- Purpose: keep a slotted air-outlet panel on a generator's enclosure from bowing when someone leans on it.
- Datum: the middle of the slotted area, on the panel's inner face.
- Panel: 2 mm steel, 1,300 mm high, screwed along both upright edges and stiffened by folded flanges at top and bottom.
- Slots: two fields, one on each side of the datum. Their nearest edges are 32.5 mm from the centreline, and they are 1,083 mm high. No slot may be covered.
- Behind: a sound-absorbing lining, its face 128 mm from the panel. Air must flow freely between lining and slots.
- Load: 250 N pushed inward at mid-height.
- Warm exhaust air and some rain.
- 300 a year, one per set.

The only plain strip is 65 mm wide, between the two fields of slots. A channel 50 mm wide fits it and leaves 7.5 mm on each side for welding. Its web lies on the panel and its two flanges stand 30 mm inward, well short of the lining, so air still passes.

Taken as a beam between the panel's top and bottom flanges, 1,300 mm apart, it sees 81 N m from 250 N at mid-height. The channel alone, in 2 mm sheet, has a section modulus of about 0.9 cm³ and sees about 89 MPa. DC01 takes that without a permanent bend.

The length is 1,120 mm, so the stiffener passes the slots by about 18 mm at each end and supports every row. Using the panel's own thickness keeps welding heat even on both sides. The piece is a plain rectangle from the laser with two bends, and it is powder coated together with the panel.

The model, in CadQuery:

```python
"""Outlet stiffener. Welded to the end panel between its two fields of slots"""

import cadquery as cq

SHEET = 2
BOW_W = 50
BOW_H = 30
END_OUTLET_H = 1120

inside = (
    cq.Workplane("XY", origin=(0, SHEET, 0))
    .box(BOW_W - 2 * SHEET, BOW_H - SHEET, END_OUTLET_H, centered=(True, False, True))
    .edges("|Z and <Y")
    .fillet(SHEET)
)

result = (
    cq.Workplane("XY")
    .box(BOW_W, BOW_H, END_OUTLET_H, centered=(True, False, True))
    .edges("|Z and <Y")
    .fillet(2 * SHEET)
    .cut(inside)
)
```
